A camera in our ball launcher follows the player through the front window. It has to hang ahead of the feeder's deck, steady while the machine fires.

Coordinates are from the machine's middle plane and cross line, y to the rear, heights from the deck's underside. The deck ends at y = -42 in front. It has M4 nuts at (70, -16), (90, -16) and (80, -32).

The camera is 30 mm square and weighs 30 g, with two M3 threads 20 mm apart, side by side in its back. The back belongs at y = -165, facing forward, with the lens at x = 80 and 57 mm down. Its 3.5 mm cable runs back to the deck.

The launching head swings to the left of it: stay right of x = 50. The housing's inside begins at y = -190. Some dust, no rain. 300 a year.

Weight is nothing here; shake is what blurs the picture. The camera hangs 123 mm ahead of the deck, and a flat 2 mm strip that long would nod with every shot. I turn both long edges down to a depth of 12 mm. That raises the section's second moment from 24 to about 1,300 mm⁴, some fifty times stiffer, for two more bends.

The channel is 44 mm wide outside and centred on x = 80, so it stays 8 mm inside the limit toward the head. It laps 34 mm under the deck, where three M4 screws in a triangle keep it from turning.

At the front a 32 mm tab bends down at y = -165 and carries the camera on two M3 screws from behind. It ends 72 mm below the deck, level with the camera's lower edge. A 6.5 mm hole along the arm takes a snap-in cable clip.

Laser-cut 5052 bends cleanly at this thickness and can stay bare.

The part in CadQuery (millimetres):

```python
"""Camera bracket. A channel under the deck's front edge; the camera stands on the tab that hangs from its end."""

import cadquery as cq

bend_r = {1.5: 2, 2: 2, 2.5: 3, 3: 4, 5: 7}  # inside radius by thickness
clear = {2.5: 2.9, 3: 3.4, 4: 4.5, 5: 5.5, 6: 6.6, 8: 8.5}
deck_z = 431
deck_y = (-42, 232)
camera_at = (80, -165, 374)
camera_body = (30, 13.5)
camera_screws = [(-10, 0), (10, 0)]
arm_t, arm_w, arm_flange, arm_lap = 2, 36, 8, 34
arm_screws = [(camera_at[0] + dx, deck_y[0] + arm_lap - 8) for dx in (-10, 10)] + [(camera_at[0], deck_y[0] + 10)]
clip_hole = 6.5
arm_clip = (camera_at[0], -80)
corner = 4


def setback(t):
    """From where a square bend starts to the outside of its flange."""
    return bend_r[t] + t


t, (x, front, z), rear = arm_t, camera_at, deck_y[0] + arm_lap
root = front + setback(t)
inner, outer = bend_r[t], setback(t)

top = cq.Workplane("XY", origin=(x, (root + rear) / 2, -t / 2)).box(arm_w, rear - root, t)

# The channel's sides, which stop short of the front bend
sides = (
    cq.Workplane("XZ", origin=(x, rear, 0))
    .hLine(arm_w / 2)
    .tangentArcPoint((outer, -outer))
    .vLine(-arm_flange)
    .hLine(-t)
    .vLine(arm_flange)
    .tangentArcPoint((-inner, inner))
    .hLineTo(0)
    .close()
    .extrude(rear - root - 2)
    .edges("|X")
    .edges("<Z")
    .fillet(corner)
    .mirror("YZ", (x, 0, 0), union=True)
)

# The camera's tab
tab_w = camera_body[0] + 2
tab_length = deck_z - z + camera_body[0] / 2 - setback(t)
tab = (
    cq.Workplane("YZ", origin=(x, 0, 0))
    .moveTo(root + t, 0)
    .hLineTo(root)
    .tangentArcPoint((-outer, -outer))
    .vLine(-tab_length)
    .hLine(t)
    .vLine(tab_length)
    .tangentArcPoint((inner, inner))
    .hLineTo(root + t)
    .close()
    .extrude(tab_w / 2, both=True)
    .edges("|Y")
    .edges("<Z")
    .fillet(corner)
)

bracket = (
    top.union(sides)
    .union(tab)
    .copyWorkplane(cq.Workplane("XY"))
    .pushPoints(arm_screws)
    .hole(clear[4])
    .copyWorkplane(cq.Workplane("XY"))
    .pushPoints([arm_clip])
    .hole(clip_hole)
    .copyWorkplane(cq.Workplane("XZ", origin=(x, front, z - deck_z)))
    .pushPoints(camera_screws)
    .hole(clear[3])
)

result = bracket
```
